Close the front of a drone's battery bay. Heights are from the ground, widths from the craft's midline. Two 8 mm square posts stand at ±70 mm, with M3 threads facing forward at heights 287 and 361. The side panels' outer faces are at ±75.5. The hub's underside is at 373, with screw heads over this wall that hang down to 371.35, and the bay's lowest bars reach down to 270.

A square-edged cable duct 35 mm wide hangs from the hub down to 355.5 and passes through this wall on the midline. It is fitted before the bay is lifted into place from below. Sockets and leads at 22.2 V lie right in front; the sockets' housing starts 1.8 mm in front of the posts.

The packs rest on the floor, not on this part, but it helps to keep the posts square: a sideways jolt puts about 37 N along it. 150 a year, light as possible, dry weather.

Since the bay comes up from below with the duct already there, the opening has to be a notch from the top edge and not a hole. It is 37 mm wide and reaches down to height 354.5, so the duct has 1 mm on each side and below, and 0.75 mm at its square lower edges. Those edges set the size: with only 0.5 mm on the flats, the notch's 1.6 mm corners come within 0.04 mm of them, and a duct slightly wide or off the midline jams.

The load is small: 37 N in the plane of a panel 151 mm wide. So 1.5 mm is enough, which leaves 0.3 mm to the sockets' housing, and weight and insulation choose the material. Phenolic laminate is half as dense as aluminium and doesn't conduct, which is right for a panel next to the packs' sockets.

The panel runs from 271 to 370.5, 2.5 mm short of the hub and 0.85 mm below its screw heads, and its width covers the edges of both side panels. Four 3.4 mm holes meet the posts' threads. It is a flat outline, so it is routed from sheet, with rounded corners in the notch that the cutter can follow.

The model, in build123d:

```python
"""Bay front, notched from above for the cable duct. Drawn flat: X from the craft's midline, Y the height over the ground, Z forward from the posts."""

from build123d import *

CLEAR = {2.5: 2.9, 3: 3.4, 4: 4.3, 5: 5.3}
HUB_Z = 373
MAIN_SLOT = (36, 24, 6)  # the hub's slot for the duct's upper end: width, length, corner radius
BAY_HALF = 74
PANEL_T = 1.5
BAY_TOP = 370.5
POST = 8
POST_X = BAY_HALF - POST / 2
END_SCREW_Z = (287, 361)
PANEL_LOW = 271
DUCT_W = MAIN_SLOT[0] - 1
DUCT_H = 17.5


def holes(points, d):
    with Locations(*points):
        Circle(d / 2, mode=Mode.SUBTRACT)


END_SCREWS = [(x, z) for x in (-POST_X, POST_X) for z in END_SCREW_Z]


def make_bay_door():
    with BuildPart() as door:
        with BuildSketch():
            with Locations((0, (PANEL_LOW + BAY_TOP) / 2)):
                RectangleRounded(2 * (BAY_HALF + PANEL_T), BAY_TOP - PANEL_LOW, 1.5)
            holes(END_SCREWS, CLEAR[3])
        extrude(amount=PANEL_T)
    return door.part


with BuildPart() as front:
    add(make_bay_door())
    with BuildSketch():
        with Locations((0, HUB_Z)):
            RectangleRounded(DUCT_W + 2, 2 * DUCT_H + 2, 1.6)  # 1 mm on the flats, so that the corners clear the duct's square edges
    extrude(amount=PANEL_T, mode=Mode.SUBTRACT)

result = front.part
```
